- Brings the light of a single LED to eight small eyes on a toy spider's head.
- Datum: centre of a flat pad inside the ABS head, 7.4 mm long (X, forward) and 9.2 mm wide; Z up.
- Eight 1.3 mm holes run up from the pad: at x -2.2 and x 0, each with y -2.2, 0 and 2.2; at x 2.2, with y ±1.1.
- The head's outer surface is 3.5 to 3.9 mm above the pad over the rear two rows, and about 3.2 mm over the front pair. Nothing may stick out.
- LED: 3 mm round, 3.8 mm flange 1 mm thick, 4.16 mm from flange to tip. It points up at x 0.4, flange top at z -5.5, and needs holding.
- Indoor toy, dropped now and then.
- 100,000 a year.

Eight points of light from one lamp call for one clear piece that also carries the lamp. I mould it in clear polycarbonate, which is tougher than acrylic in pins this thin.

A plate of 7 x 6.8 x 1 mm lies against the pad and gives the glue its area. The pins are 1.1 mm in the 1.3 mm holes, so all eight find their way in together; each has a small lead-in at its tip. The six rear pins are 3.4 mm tall and the front pair 3.0 mm, which follows the head's slope and leaves the centre of every tip 0.1 to 0.5 mm below the surface, with the outer edges about flush.

Under the plate stands a socket 4.5 mm long with a 3.1 mm bore. The LED's flange stops on its rim, and the lamp's tip then sits about 0.3 mm from the plate, so little light is lost sideways. The bore is 0.1 mm wider than the lamp and doesn't grip it, so a drop of glue between flange and rim keeps it from falling out. The socket wall is 1 mm, like the plate.

The part in build123d (millimetres):

```python
"""Light guide. Eight clear pins carry the light of one LED to the eyes."""

import math
from build123d import *

DRAFT = 1.0
PLAY = 0.1
EYE_X = 44
EYE_PITCH = 2.2
EYE_D = 1.3
EYE_SEAT = 26.8
EYES = [(i * EYE_PITCH, j * EYE_PITCH) for i, row in ((-1, (-1, 0, 1)), (0, (-1, 0, 1)), (1, (-0.5, 0.5))) for j in row]
EYE_TOPS = (30.2, 30.2, 29.8)
GUIDE_T, GUIDE_PIN_D, GUIDE_SOCKET, EYE_LED_X = 1.0, EYE_D - 2 * PLAY, 4.5, 44.4
LED_SOCKET = 3.1
CUT = Mode.SUBTRACT


def tan(degrees):
    return math.tan(math.radians(degrees))


def outline(points, grow=0.0):
    """A closed wire through (x, y, corner radius), grown outward."""
    spots = [Vector(*p[:2]) for p in points]
    sense = math.copysign(1, sum(a.cross(b).Z for a, b in zip(spots, spots[1:] + spots[:1])))
    corners = []
    for k, point in enumerate(points):
        u, v = (spots[k] - spots[k - 1]).normalized(), (spots[(k + 1) % len(spots)] - spots[k]).normalized()
        turn = math.atan2(u.cross(v).Z, u.dot(v))
        at = spots[k] + (u + v).normalized().cross(Vector(0, 0, sense)) * (grow / math.cos(turn / 2))
        r = point[2] + grow * math.copysign(1, turn * sense) if len(point) > 2 and point[2] else 0
        run = r * abs(math.tan(turn / 2))
        corners.append((at - u * run, at + (v - u).normalized() * (r / math.cos(turn / 2) - r), at + v * run) if r else (at, None, at))
    edges = []
    for (start, middle, end), following in zip(corners, corners[1:] + corners[:1]):
        if middle is not None:
            edges.append(Edge.make_three_point_arc(start, middle, end))
        edges.append(Edge.make_line(end, following[0]))
    return Wire(edges)


def prism(points, z0, z1, draft=0.0, on=Plane.XY):
    """The outline at z1, growing toward z0 by the draft."""
    if not draft:
        return Solid.extrude(Face(on.offset(z0) * outline(points)), on.z_dir * (z1 - z0))
    return Solid.make_loft([on.offset(z0) * outline(points, tan(draft) * abs(z1 - z0)), on.offset(z1) * outline(points)], ruled=True)


def block(x0, x1, y0, y1, z0, z1, draft=0.0, r=0.0, on=Plane.XY):
    return prism(((x0, y0, r), (x1, y0, r), (x1, y1, r), (x0, y1, r)), z0, z1, draft, on)


def post(x, y, z0, z1, d, draft=0.0, on=Plane.XY):
    """Diameter d at z1, growing toward z0 by the draft."""
    base, high = Plane(on.from_local_coords((x, y, z0)), on.x_dir, on.z_dir * (z1 - z0)), abs(z1 - z0)
    return Solid.make_cone(d / 2 + tan(draft) * high, d / 2, high, base) if draft else Solid.make_cylinder(d / 2, high, base)


def turned(profile):
    """A body of revolution about Z, from (radius, z, corner radius)."""
    return Solid.revolve(Face(Plane.XZ * outline(profile)), 360, Axis.Z)


def bore(x, y, mouth, end, d, lead=0.3, on=Plane.XY, draft=0.0):
    """A hole with a lead-in at its mouth."""
    way = math.copysign(lead, end - mouth)
    return on.location * Pos(x, y) * turned(((0, mouth), (d / 2 + lead, mouth), (d / 2, mouth + way), (d / 2 - tan(draft) * abs(end - mouth), end), (0, end)))


def peg(x, y, root, tip, d, lead=0.3, on=Plane.XY):
    """A straight pin with a lead-in at its tip."""
    way = math.copysign(lead, tip - root)
    return on.location * Pos(x, y) * turned(((0, root), (d / 2, root), (d / 2, tip - way), (d / 2 - lead, tip), (0, tip)))


with BuildPart() as guide:
    add(block(-3.5, 3.5, -3.4, 3.4, -GUIDE_T, 0, r=0.8))
    add([peg(x, y, 0, EYE_TOPS[round(x / EYE_PITCH) + 1] - EYE_SEAT, GUIDE_PIN_D, 0.15) for x, y in EYES])
    add(post(EYE_LED_X - EYE_X, 0, -GUIDE_T, -GUIDE_T - GUIDE_SOCKET, LED_SOCKET + 2, DRAFT))
    add(bore(EYE_LED_X - EYE_X, 0, -GUIDE_T - GUIDE_SOCKET, -GUIDE_T, LED_SOCKET, 0.15), mode=CUT)

result = guide.part
```
